The pilot's camera on a small quadcopter is held from both sides; this part holds its left side.

Datum: the axis of the left nose post, z = 0 on the guard's top face; +x points away from the camera, +y to the tail. The post is 3.5 mm across. Its foot ends 1.2 mm above the guard, and an M2 screw runs up the axis into it. The frame's underside is at z = 10.5. The lip of the front left duct stands 0.8 mm above the guard's top face, out to 30.1 mm from the rotor's axis at x = 23.5, y = 23.5; the part must clear it.

The camera's side face is the plane x = -2. Its M2 thread is at y = 7.5, z = 5.25, and is also the tilt axis. The case is 14 mm square with corners of 2 mm radius, and its front is 2.4 mm ahead of that axis; the lens, 11.6 mm across, stands out from the middle of the front. Both must swing clear of whatever surrounds the post. The pilot sets the tilt by hand between level and 30 degrees, and it must stay put. The camera weighs 2.2 g; a sudden stop at 50 g makes that 1.1 N.

It should give in a crash rather than split. Quantity: 1,000 a year.

A small part that bends without splitting, at 1,000 a year, is a job for PA12 printed from powder, with no tool to pay for. It is printed standing on its floor, so that the post's bore comes out round.

A sleeve of 5.8 mm with a 3.8 mm bore goes over the post. That fit is loose on purpose: a 1.2 mm floor fills the gap under the post and is clamped there by the screw, so the grip doesn't depend on printing accuracy. The sleeve is 10.2 mm tall, 0.3 mm short of the frame.

From the sleeve a 1.8 mm cheek runs back along the camera's side. It ends in an ear of 3.2 mm radius round a 2.2 mm hole. The camera's screw squeezes the ear against the case, and that friction holds the tilt.

The part in build123d (millimetres):

```python
"""Camera cheek left."""

import functools
from build123d import *

UNDER_Z = 23.5
NOSE_X = 9
NOSE_Y = -56
M2_CLEAR = 2.2
WEB_Z = 13
POST_D = 3.5
CHEEK_FLOOR = 1.2
CAM_W = 14
CAM_Y = -48.5
CAM_Z = (UNDER_Z + WEB_Z) / 2
SLEEVE_D, SLEEVE_BORE, CHEEK_H, CHEEK_T, EAR_R = 5.8, POST_D + 0.3, 10.2, 1.8, 3.2


@functools.cache
def make_camera_cheek_left():
    """About its post's axis, from the guard's top."""
    inner, pivot, height = CAM_W / 2 - NOSE_X, CAM_Y - NOSE_Y, CAM_Z - WEB_Z
    with BuildPart() as cheek:
        with BuildSketch():
            Circle(SLEEVE_D / 2)
            Polygon((inner, 0), (2.4, 0), (0.4, 3.9), (inner, 3.9), align=None)
        extrude(amount=CHEEK_H)
        with BuildSketch(Plane.YZ.offset(inner)):
            Polygon((3, 0.8), (pivot + 0.9, height - EAR_R + 0.15), (pivot + 0.9, height + EAR_R - 0.15), (3, CHEEK_H - 0.6), align=None)
            with Locations((pivot, height)):
                Circle(EAR_R)
                Circle(M2_CLEAR / 2, mode=Mode.SUBTRACT)
        extrude(amount=CHEEK_T)
        with Locations((0, 0, CHEEK_H)):
            CounterBoreHole(M2_CLEAR / 2, SLEEVE_BORE / 2, CHEEK_H - CHEEK_FLOOR)
    return cheek.part


result = make_camera_cheek_left()
```
